Fourteen magnets of alternating polarity turn round a drone motor's stator at up to 21,500 rpm. Design the ring that holds them and closes their magnetic circuit. Heights are from the motor's mounting face.

The magnets are arcs with an outer radius of 15.98 mm, standing from 7.25 to 15.75 mm and bonded in. Each weighs 0.58 g and pulls outward with about 44 N at full speed. The ring hangs from a light-alloy cap: a spigot of 32.03 mm diameter enters it from above, and the cap's shoulder, 34.4 mm across, sits on it at 17.5 mm.

Leads pass underneath up to 5.5 mm, and a cable sleeve begins 19 mm from the axis. Rotor mass slows the craft's response, so spend little. 8,000 a year, used outdoors.

The magnetic circuit rules out aluminium, so the ring is mild steel S235, blackened. Blacking alone hardly stops rust outdoors, so the bare steel gets a film of wax once the magnets are bonded and the cap is on.

The bore is 32 mm. It takes the magnets with a thin film of adhesive and the cap's spigot with a 0.03 mm press. Turning and boring in one chucking keeps the inside true to the outside, which helps balance, and starting from tube wastes little steel.

The outside is flush with the cap at 34.4 mm, so the wall is 1.2 mm. For strength that is enough: fourteen magnets at 44 N put 14 x 44/2π = 98 N of tension in the ring, or 7 MPa over 1.2 x 11 mm, and the ring's own mass adds about 11 MPa. The press adds the most: 0.03/32 x 210,000 = 197 MPa if the spigot were rigid, and less in truth, since light alloy gives. Even so the three come to 215 MPa, under the steel's yield of 235. For flux it is lean. Each magnet is 5.3 mm wide and works at about 1.2 T, and half its flux goes each way round: 1.2 x 5.3 x 8.5/2 = 27 T mm², or 2.05 T even if it spreads over the ring's full 13.2 mm². Mild steel is saturated there, so some flux leaks outside and costs a little torque. I accept that to keep mass off the largest radius.

It reaches from 6.5 to 17.5 mm, so it covers the magnets' full height and clears the leads. A 0.3 mm chamfer at the top of the bore leads the cap in.

The model, in FreeCAD:

```python
"""Rotor yoke."""

import FreeCAD as App
import Part
from FreeCAD import Vector

BELL_D, YOKE_BORE, YOKE_Z, YOKE_TOP = 34.4, 32, 6.5, 17.5


def turned(*points):
    """A half section (radius, z) in the XZ plane."""
    corners = [Vector(r, 0, z) for r, z in points]
    return Part.Face(Part.makePolygon(corners + corners[:1]))


bore, rim = YOKE_BORE / 2, BELL_D / 2
section = turned((bore, YOKE_Z), (rim - 0.3, YOKE_Z), (rim, YOKE_Z + 0.3), (rim, YOKE_TOP), (bore + 0.3, YOKE_TOP), (bore, YOKE_TOP - 0.3))

result = section.revolve(Vector(0, 0, 0), Vector(0, 0, 1), 360)
Part.show(result)
```
